- Holds the right-hand optical head that looks for a wafer's edge. 120 a year of this hand.
- Datum: on the deck, at the plane against which the head's riser slides; x outward, y rearward, z up.
- Deck: M4 thread at x = 14, y = -8.5; 3 mm dowel standing out 5 mm at x = 14, y = 2.5.
- Riser: 10 mm wide, centred on y = 0, held by M3 screws from outside at z = 22 and 61. It is set 2 mm down or 1 mm up.
- A guide strip, 6 mm wide, sits on the same plane at y = -8, with M2.5 screws at z = 17, 41 and 65. It starts at z = 12.
- The riser's crosspiece comes down to z = 73.
- Hood: side wall at x = 20.5. Wires drop behind y = 10.
- Load: a head under 0.1 kg, reaching 58 mm inward. Its aim must hold.
- Stray reflections are unwelcome.

The aim depends on one flat, upright face, so foot and column are milled as one piece from 6061 bar. A bolted joint between them could shift. Black anodising keeps reflections down.

The column is 8 mm thick, 16 deep and 73 high, ending where the riser's crosspiece stops. Its inner face takes riser and strip side by side. Two upright slots, 6 mm long and 3.4 wide, give the M3 screws their 3 mm of travel. The strip's three M2.5 threads go right through.

The foot is 8 mm thick and reaches outward to x = 19.5, 1 mm short of the hood. Screw and dowel both sit outside the column, where a 9 mm washer clears it by 1.5 mm. The dowel hole is 3.03 mm, a slip fit, so the post returns to the same point after removal; one dowel does not fix its angle, so the aim must then be set again. At the rear the foot stops at y = 6.5, ahead of the wires. The column's front and rear roots keep a 1.8 mm cutter radius.

The part in OpenSCAD (millimetres):

```openscad
// Sensor post right. Origin: on the deck, in the column's inner face, at the riser's middle.

$fn = 96;
eps = 0.01;

CLEAR_3 = 3.4;
CLEAR_4 = 4.5;
FOOT_X = [60.5, 84];
FOOT_Y = [210, 230];
FOOT_T = 8;
FOOT_SCREW_X = 78.5;
FOOT_SCREW_Y = 215;
FOOT_PIN_Y = 226;
FOOT_PIN_SLIP = 3.03;
COLUMN_X = [64.5, 72.5];
COLUMN_Y = [212, 228];
COLUMN_TOP = 73;
COLUMN_CHAMFER = 1;
COLUMN_ROOT_R = 1.8;  // the cutter's radius at the column's front and rear root
STRIP_Y = [212.5, 218.5];
STRIP_MID = (STRIP_Y[0] + STRIP_Y[1]) / 2;
STRIP_SCREW_Z = [17, 41, 65];
RISER_W = 10;
RISER_SCREW_Z = [22, 61];
RISER_RANGE = [-2, 1];
RISER_SLOT_L = RISER_RANGE[1] - RISER_RANGE[0] + 3;
RISER_SLOT_Z = [for (z = RISER_SCREW_Z) z + (RISER_RANGE[0] + RISER_RANGE[1]) / 2];
RISER_Y = STRIP_Y[1] + RISER_W / 2;
LEFT = [0, -90, 0];

x0 = COLUMN_X[0];
thick = COLUMN_X[1] - COLUMN_X[0];

function less(limits, origin) = [for (v = limits) v - origin];

// A box between the limits x, y and z.
module slab(x, y, z) {
    translate([x[0], y[0], z[0]])
        cube([x[1] - x[0], y[1] - y[0], z[1] - z[0]]);
}

// A through hole, down from the origin.
module bore(d, depth) {
    translate([0, 0, -depth - eps])
        cylinder(d = d, h = depth + 2 * eps);
}

module column() {
    y = less(COLUMN_Y, RISER_Y);
    translate([0, y[1], 0])
        rotate([90, 0, 0])
            linear_extrude(y[1] - y[0])
                polygon([
                    [0, 0],
                    [thick, 0],
                    [thick, COLUMN_TOP - COLUMN_CHAMFER],
                    [thick - COLUMN_CHAMFER, COLUMN_TOP],
                    [0, COLUMN_TOP]
                ]);
}

// The fillet between the foot and the column's rear face, which is at y = 0.
module root_fillet() {
    rotate([90, 0, 90])
        linear_extrude(thick)
            difference() {
                translate([-eps, -eps])
                    square(COLUMN_ROOT_R + eps);
                translate([COLUMN_ROOT_R, COLUMN_ROOT_R])
                    circle(COLUMN_ROOT_R);
            }
}

// A slot through the column, upright and centred on the origin.
module riser_slot() {
    translate([-eps, 0, 0])
        rotate([90, 0, 90])
            linear_extrude(thick + 2 * eps)
                hull()
                    for (s = [-1, 1])
                        translate([0, s * (RISER_SLOT_L - CLEAR_3) / 2])
                            circle(d = CLEAR_3);
}

difference() {
    union() {
        slab(less(FOOT_X, x0), less(FOOT_Y, RISER_Y), [0, FOOT_T]);
        column();
        translate([0, COLUMN_Y[1] - RISER_Y, FOOT_T])
            root_fillet();
        translate([0, COLUMN_Y[0] - RISER_Y, FOOT_T])
            mirror([0, 1, 0])
                root_fillet();
    }
    translate([FOOT_SCREW_X - x0, FOOT_SCREW_Y - RISER_Y, FOOT_T])
        bore(CLEAR_4, FOOT_T);
    translate([FOOT_SCREW_X - x0, FOOT_PIN_Y - RISER_Y, FOOT_T])  // slip fit on the dowel
        bore(FOOT_PIN_SLIP, FOOT_T);
    for (z = STRIP_SCREW_Z)
        translate([0, STRIP_MID - RISER_Y, z])
            rotate(LEFT)
                bore(2.5, thick);
    for (z = RISER_SLOT_Z)  // slots that set the height
        translate([0, 0, z])
            riser_slot();
}
```
